Please design the plate that closes the arm joint of our quadcopter from below. The four arms are 7 mm thick and lie between your plate and a 3 mm deck above. Each arm lifts with up to 27 N, 170 mm out from the joint.

From the aircraft's centre, M3 screws pass upwards through your plate and the arms at (±35, ±10) and (±26, ±18.5). Their heads are 1.65 mm high. Four more M3 screws, on a 30.5 mm square, have 5.7 mm heads against the underside of the deck, and a key must reach them with your plate in place. The ground is 8 mm below the arms' underside, and gravel is likely. Quantity: 10,000 a year, and low cost counts.

The arms bend upwards, so this plate works in tension while the deck above is pressed. One arm brings 27 × 170 = 4,590 N·mm. With 3 mm of plate, the two plate centres are 10 mm apart, which makes about 460 N per arm. Shared by two screws, that is 230 / (3 × 3) = 26 MPa on the hole walls, which phenolic laminate carries.

At 3 mm thick, with the screw heads below, it clears flat ground by about 3.3 mm as long as the arms are not bent by load. That is not enough for gravel: any stone that stands more than 3.3 mm above the feet strikes the screw heads or the plate. A thinner plate would not cure this, since even the bare arms have only 8 mm. Longer feet would help, but the brief sets the height of the arms, so I put the choice to the lead engineer. Feet 15 mm longer would raise the gap to about 18.3 mm, again with the arms unbent. Unless the feet are lengthened, on gravel the aircraft must start and land on a stiff, flat board.

I rout it from sheet, 82 mm long and just under 50 mm wide, covering only the arm roots. Between the front and rear pairs the sides draw in to 37 mm. The eight clamping holes are 3.2 mm. The four on the 30.5 mm square are 6.5 mm, so a whole screw can be taken out through them without opening the arm joint.

CAD program (CadQuery, mm):

```python
"""Belly plate."""

import cadquery as cq

BELLY_T = 3
M3_CLEAR = 3.2
MID_POST = (35, 10)
ROOT_BOLT = (26, 18.5)
STACK = 30.5  # standard 30.5 x 30.5 flight stack
STACK_ACCESS = 6.5
BELLY_QUARTER = [(41, 14, 4), (28, 25, 5), (13, 20.5, 4), (9, 18.5, 3)]  # x, y, corner radius


def four(point):
    return [(sx * point[0], sy * point[1]) for sx in (1, -1) for sy in (1, -1)]


STACK_HOLES = four((STACK / 2, STACK / 2))

left = [(x, y) for x, y, _ in BELLY_QUARTER] + [(-x, y) for x, y, _ in BELLY_QUARTER[::-1]]
outline = left + [(x, -y) for x, y in left[::-1]]

plate = cq.Workplane("XY").polyline(outline).close().extrude(BELLY_T)
for x, y, radius in BELLY_QUARTER:
    plate = (
        plate.edges("|Z")
        .filter(lambda e: abs(abs(e.Center().x) - x) < 0.01 and abs(abs(e.Center().y) - y) < 0.01)
        .fillet(radius)
    )

result = (
    plate.faces(">Z")
    .workplane(origin=(0, 0, BELLY_T))
    .pushPoints(four(MID_POST) + four(ROOT_BOLT))
    .hole(M3_CLEAR)
    .pushPoints(STACK_HOLES)
    .hole(STACK_ACCESS)
)
```
